Where a flat lead of three 1.5 mm cores leaves a small servo, it needs protection from the case's edges, from sharp bends and from tugs. The lead passes through the end wall at a seam: the upper half is a metal wall 1.3 mm thick, and the lower half, 1.1 mm thick, has an open notch 6.1 mm wide and 2.8 mm deep whose middle is the lead's. Inside there are 9.2 mm of width, 2.5 mm behind the wall and 2.2 mm from the lead's middle to the floor. Outside, 6 mm are free; 50,000 servos a year need one each.

The part has to grip the lead and lock itself in the wall without a fastener. Moulded NBR rubber does both.

Its neck is 6.0 mm wide and 3.1 mm high, 0.3 mm more than the notch is deep. Closing the case squeezes it onto the lead. The slot inside is 4.35 × 1.35 mm, a little tighter than the three cores.

A flange of 8.8 × 4.2 mm, 1.2 mm thick, stands behind the wall on every side of the notch and takes tugs from outside. The outer body covers the notch and tapers over 5.15 mm from 7.8 × 4.2 to 6.2 × 3.6 mm, so the lead bends more gently toward the tip.

A side core forms the slot. Its outer end widens like a bell, so that the lead threads in easily.

The model, in CadQuery:

```python
"""Grommet. Along X, from the outer face of the case."""

import cadquery as cq

CASE_L = 40.5
EDGE_R = 0.3
COVER_H = 4.7  # seam between bottom cover and middle case
LEAD_IN = 0.3  # half the length of the bell mouth
FIT = 0.05
SLEEVE_WALL = 1.3
LEAD_D = 1.5
LEAD_Z = 3.3
GROMMET_END, GROMMET_TIP_W, GROMMET_TIP_H = 25.4, 6.2, 3.6
GROMMET_W, GROMMET_H = 7.8, 4.2  # where it bears on the outside of the case
GROMMET_FLANGE_W, GROMMET_FLANGE_T = 8.8, 1.2  # behind the wall, all round the notch
NOTCH_H, GROMMET_SQUEEZE = 2 * (COVER_H - LEAD_Z), 0.3  # the closed case pinches the grommet onto the lead
GROMMET_NECK_L, GROMMET_NECK_W, GROMMET_NECK_H = SLEEVE_WALL + FIT, 6.0, NOTCH_H + GROMMET_SQUEEZE
LEAD_SLOT = (3 * LEAD_D - GROMMET_SQUEEZE / 2, LEAD_D - GROMMET_SQUEEZE / 2)


def rounded_rect(width, height):
    return cq.Sketch().rect(width, height).vertices().fillet(2 * EDGE_R)


def grommet_bore():
    """The slot for the lead, with a bell mouth through which it is threaded."""
    bore = (
        cq.Workplane("YZ")
        .workplane(offset=GROMMET_END - CASE_L / 2)
        .slot2D(*LEAD_SLOT)
        .extrude(CASE_L / 2 - GROMMET_END - GROMMET_NECK_L - GROMMET_FLANGE_T)
    )
    mouth = (
        cq.Workplane("YZ")
        .workplane(offset=GROMMET_END - CASE_L / 2 - 2 * LEAD_IN)
        .slot2D(*LEAD_SLOT)
        .extrude(2 * LEAD_IN, taper=-25)
    )
    return bore.union(mouth)


neck = cq.Workplane("YZ").rect(GROMMET_NECK_W, GROMMET_NECK_H).extrude(-GROMMET_NECK_L)
flange = (
    cq.Workplane("YZ")
    .workplane(offset=-GROMMET_NECK_L)
    .placeSketch(rounded_rect(GROMMET_FLANGE_W, GROMMET_H))
    .extrude(-GROMMET_FLANGE_T)
)

grommet = (
    cq.Workplane("YZ")
    .placeSketch(
        rounded_rect(GROMMET_W, GROMMET_H),
        rounded_rect(GROMMET_TIP_W, GROMMET_TIP_H).moved(
            cq.Location(cq.Vector(0, 0, GROMMET_END - CASE_L / 2))
        ),
    )
    .loft()
    .faces(">X")
    .edges()
    .fillet(EDGE_R)
    .union(neck)
    .union(flange)
    .cut(grommet_bore())
)

result = grommet
```
